Where a robot's balancer pulls on its arm, an eye joins the balancer's rod to a crank pin. The pin's journal is 45 mm in diameter and leaves 33 mm between the crank's face and the pin's head. A self-lubricating bush of bronze with graphite plugs, 45 × 55 × 32 mm, is pressed into the eye and swings on it as the arm leans. On the rod's side an M20 stud arrives square to the pin; the rod's face stands 102 mm from the pin's centre, and two locknuts of 10 mm each have to fit in front of it. The pull reaches 5.8 kN and never reverses. Forty are needed each year, for a dusty factory hall.

With 5.8 kN to carry, mild steel is ample, and for 40 a year I mill the eye from a block rather than pay for a forging die.

It is 32 mm thick, the bush's own length, which leaves 0.5 mm of float on each side between crank and pin head. The ring's outer radius is 44 mm. Beside the bush that leaves 16.5 mm of steel on each side, and 5.8 kN over 2 × 16.5 × 32 mm² is under 6 MPa.

The neck is 44 mm wide and ends 80 mm from the pin's centre, so 22 mm remain for the two locknuts. Its M20 thread is 36 mm deep, and the drill's tip still stops about 8 mm short of the bush's bore. Across the thickness the thread has 6 mm of wall. Radii of 21 mm lead the neck into the ring.

The model, in CadQuery:

```python
"""Rod eye."""

from math import acos, atan2, cos, degrees, hypot, radians, sin, tan
import cadquery as cq

PITCH = 2.5  # M20
CORE = 17.5
LEAD = 0.8  # lead-in chamfer of bores, spigots and shaft ends
PRESS = 0.03  # interference of a bearing, bush or seal in its seat, measured and recut to N7


def polar(r, angle, x=0, y=0):
    return x + r * cos(radians(angle)), y + r * sin(radians(angle))


EYE_R = 44
EYE_NECK = (44, 80)
EYE_BUSH = (45, 55, 32)
ROD_EYE_TAP = (20, 36)  # diameter, depth of thread

width, length = EYE_NECK
corner = 6
throat = 21  # radius between the neck and the eye
throat_x, throat_z = width / 2 + throat, -62

# The straight flank touches the eye at this angle, and the throat opposite
flank = degrees(atan2(-throat_z, -throat_x) - acos(-(throat + EYE_R) / hypot(throat_x, throat_z)))
eye_x, eye_z = polar(EYE_R, flank)
neck_x, neck_z = polar(throat, 180 + flank, throat_x, throat_z)
mid_x, mid_z = polar(throat, 180 + flank / 2, throat_x, throat_z)
corner_x, corner_z = polar(corner, -45, width / 2 - corner, corner - length)

eye = (
    cq.Workplane("XZ")
    .moveTo(eye_x, eye_z)
    .threePointArc((0, EYE_R), (-eye_x, eye_z))
    .lineTo(-neck_x, neck_z)
    .threePointArc((-mid_x, mid_z), (-width / 2, throat_z))
    .lineTo(-width / 2, corner - length)
    .threePointArc((-corner_x, corner_z), (corner - width / 2, -length))
    .lineTo(width / 2 - corner, -length)
    .threePointArc((corner_x, corner_z), (width / 2, corner - length))
    .lineTo(width / 2, throat_z)
    .threePointArc((mid_x, mid_z), (neck_x, neck_z))
    .close()
    .moveTo(0, 0)
    .circle((EYE_BUSH[1] - PRESS) / 2)
    .extrude(EYE_BUSH[2] / 2, both=True)
)

# Both mouths of the bush's bore
eye = eye.edges(cq.selectors.RadiusNthSelector(-2)).chamfer(LEAD)

tap_d, tap_depth = ROD_EYE_TAP
thread_end = tap_depth - length
drill_end = thread_end + 2 * PITCH
tap = (
    cq.Workplane("XZ")
    .polyline([
        (0, -length - 1),
        (tap_d / 2, -length - 1),
        (tap_d / 2, thread_end),
        (CORE / 2, thread_end),
        (CORE / 2, drill_end),
        (0, drill_end + CORE / 2 * tan(radians(20))),
    ])
    .close()
    .revolve(360, (0, 0), (0, 1))
)

result = eye.cut(tap)
```
